Two folding blades have to be carried on top of a drone's motor, whose flat crown has a 16 mm centring head, 3 mm high, and four M4 threads 11 mm to each side of the axis both ways. The blades pivot 34 mm either side of the axis on 8 mm shoulder bolts with an 18 mm shoulder and a 13 x 2 mm head underneath; their roots are 8 mm thick with an 11 mm radius, fill 11.2 mm with their washers and spring, and must swing at least 84° each way, and a 3 mm plate on top holds the bolts' upper ends. At 3,600 rpm each blade pulls outward with 2.9 kN; 1,200 are needed a year, for outdoor use in spray.

The bolts should be held at both ends, so the hub is a lower plate with a block that spaces the top plate, milled in one piece from 6061.

The lower plate is 6 mm thick. Recesses 13.5 mm across and 2.2 mm deep keep the bolt heads off the motor and leave 3.8 mm of plate, and 3.8 + 11.2 + 3 mm is exactly the bolt's shoulder. The plate is 20 mm wide at the pivots. If it took a blade's whole pull alone, the 60 mm² left there would see 48 MPa.

The block is 44 x 32 mm and 11.2 mm high. Its 4 mm corners stop the blades at about 94°, past the 84° asked for. A 16 mm bore centres the hub on the motor, and four 4.5 mm holes take the screws. A 12.6 mm channel across the block saves weight.

The model, in OpenSCAD:

```openscad
// Propeller hub.

$fn = 96;
eps = 0.01;

CORNERS = [[1, 1], [-1, 1], [-1, -1], [1, -1]];  // the signs of x and y at four corners
CLEAR_M4 = 4.5;

SHAFT_HEAD = 16;
HUB_SCREWS = [for (c = CORNERS) c * 11];
BLADE_PIVOT = 34;
BLADE_ROOT_T = 8;
WASHER_T = 1;
HUB_PLATE = 6;
HUB_TOP_PLATE = 3;
HUB_BLOCK = [22, 16];
HUB_CORNER = 4;
HUB_WINDOW = 12.6;
PIVOT_D = 8;
BLADE_SPRING = [16, 8.4, 1.2];  // outside, inside, fitted height; free, it is twice as high
WASHER_FACE = BLADE_ROOT_T / 2 + WASHER_T;  // from the blade's middle to the back of a friction washer
HUB_GAP = 2 * WASHER_FACE + BLADE_SPRING[2];
BOLT_SHOULDER = 18;
BOLT_HEAD = [13, 2];
BOLT_RECESS = [BOLT_HEAD[0] + 0.5, HUB_PLATE + HUB_GAP + HUB_TOP_PLATE - BOLT_SHOULDER];

function xy(c) = [c[0], c[1]];
function unit(v) = v / norm(v);

// The arc of radius r that rounds corner c between its neighbours a and b.
function corner_arc(a, c, b, r) =
    let (
        u = unit(a - c),
        v = unit(b - c),
        half = acos(u * v) / 2,
        centre = c + unit(u + v) * r / sin(half),
        start = c + u * r / tan(half) - centre,
        from = atan2(start[1], start[0]),
        sweep = sign(cross(c - a, b - c)) * (180 - 2 * half),
        steps = ceil($fn * abs(sweep) / 360)
    )
    [for (i = [0 : steps]) centre + r * [cos(from + sweep * i / steps), sin(from + sweep * i / steps)]];

// A face from corners [x, y, radius].
module outline(corners) {
    n = len(corners);
    polygon([
        for (i = [0 : n - 1])
            each corner_arc(xy(corners[(i + n - 1) % n]), xy(corners[i]),
                            xy(corners[(i + 1) % n]), corners[i][2])
    ]);
}

module hub_outline() {
    x = HUB_BLOCK[0];
    y = HUB_BLOCK[1];
    end = BLADE_PIVOT + 10;
    outline([
        [end, -10, 9], [end, 10, 9], [x + 4, 10, 7], [x - 2, y + 1, 4],
        [2 - x, y + 1, 4], [-x - 4, 10, 7], [-end, 10, 9], [-end, -10, 9],
        [-x - 4, -10, 7], [2 - x, -y - 1, 4], [x - 2, -y - 1, 4], [x + 4, -10, 7]
    ]);
}

module hub_block() {
    outline([for (c = CORNERS) [c[0] * HUB_BLOCK[0], c[1] * HUB_BLOCK[1], HUB_CORNER]]);
}

module through_holes(places, d) {
    for (p = places)
        translate([p[0], p[1], -eps])
            cylinder(d = d, h = HUB_PLATE + HUB_GAP + 2 * eps);
}

module hub() {
    difference() {
        union() {
            linear_extrude(HUB_PLATE) hub_outline();
            linear_extrude(HUB_PLATE + HUB_GAP) hub_block();
        }
        through_holes([[0, 0]], SHAFT_HEAD);
        through_holes(HUB_SCREWS, CLEAR_M4);
        through_holes([[BLADE_PIVOT, 0], [-BLADE_PIVOT, 0]], PIVOT_D);

        translate([-HUB_WINDOW / 2, -HUB_BLOCK[1] - eps, HUB_PLATE])
            cube([HUB_WINDOW, 2 * (HUB_BLOCK[1] + eps), HUB_GAP + eps]);

        for (side = [1, -1])
            translate([side * BLADE_PIVOT, 0, -eps])
                cylinder(d = BOLT_RECESS[0], h = BOLT_RECESS[1] + eps);
    }
}

hub();
```
